We need the fixed pin on which one belt roller of a pipe crawler turns. It also ties the track's two side plates together.

- The plates' inside faces are 84 mm apart. Each plate is 3 mm thick and has a 5.5 mm hole on the pin's line, reached from outside.
- The acetal roller is 83.4 mm long, with necks 11.4 mm across. It needs at least 1.5 mm of wall round its bore, which will be made to suit your pin.
- Worst load: 350 N, taken as acting at mid-span.
- It works in silty water and gets no grease.
- In service one plate comes off, and the roller must then slide off the pin.

Quantity is 1,400 a year, so machining time counts.

The roller's neck allows a bore of up to 8.4 mm, and 5/16 in bar (7.94 mm) fits that with running play. I take 304 for the silty water and use the bar at its stock diameter, so the lathe only faces, chamfers and taps the ends.

The length is 84 mm, so the end faces set the distance between the plates. An M5 thread, 11 mm deep, in each end takes a screw through the plate's 5.5 mm hole. No head or shoulder stands on the pin, so the roller slides off once a plate is away. The pin is round and could turn with its screw, so the screw at the plate that stays gets high-strength threadlocker and the one at the plate that comes off gets medium; that one then lets go first.

With 350 N in the middle, the moment is 350 × 84 / 4 = 7,350 N mm. Over a section modulus of 49 mm³ that gives 150 MPa, below the 205 MPa yield. A 1/4 in bar would leave only 0.7 mm of wall round the M5 thread; this one leaves 1.5 mm.

CAD program (build123d, mm):

```python
"""Roller axle."""

import functools
import math
from build123d import *

THIN_BAR = 7.938  # 5/16 in: roller axles
PITCH = {2: 0.4, 3: 0.5, 4: 0.7, 5: 0.8, 6: 1, 8: 1, 10: 1, 12: 1.5, 16: 1.5}  # from M8 they are fine
THREAD_DEPTH = {2: 7, 3: 6, 4: 9.5, 5: 11, 6: 12}
DRILL_POINT = 118
HALF = 42  # from the middle of a track to the inside of its plates
X, Y, Z = Vector(1, 0, 0), Vector(0, 1, 0), Vector(0, 0, 1)


def at(origin, way=Z, x_dir=None):
    """A place whose z axis points along way."""
    return Location(Plane(origin, x_dir or (Y if abs(Vector(way).X) > 0.9 else X), way))


def tap_drill(d):
    return round(d - PITCH[d], 2)


def drill_depth(d, depth):
    return depth + 2 * PITCH[d]


def section_of(points):
    """The half section of a round piece, from (diameter, z) points."""
    with BuildSketch(Plane.XZ) as half:
        Polygon(*[(d / 2, z) for d, z in points], align=None)
    return half.sketch


@functools.cache
def tapped(d, depth=None):
    """What drill and tap take out of a blind hole, downward from z = 0."""
    depth, core = depth or THREAD_DEPTH[d], tap_drill(d)
    bottom = drill_depth(d, depth)
    with BuildPart() as hole:
        revolve(section_of([(0, 0), (d, 0), (d, -depth), (core, -depth), (core, -bottom), (0, -bottom - core / 2 / math.tan(math.radians(DRILL_POINT / 2)))]), Axis.Z)
    return hole.part


d = THIN_BAR
half = HALF
thread = 5

with BuildPart() as bar:
    Cylinder(d / 2, 2 * half)
    chamfer(bar.edges().filter_by(GeomType.CIRCLE), 0.3)
    with Locations(at((0, 0, half)), at((0, 0, -half), -Z)):
        add(tapped(thread), mode=Mode.SUBTRACT)

result = bar.part
```
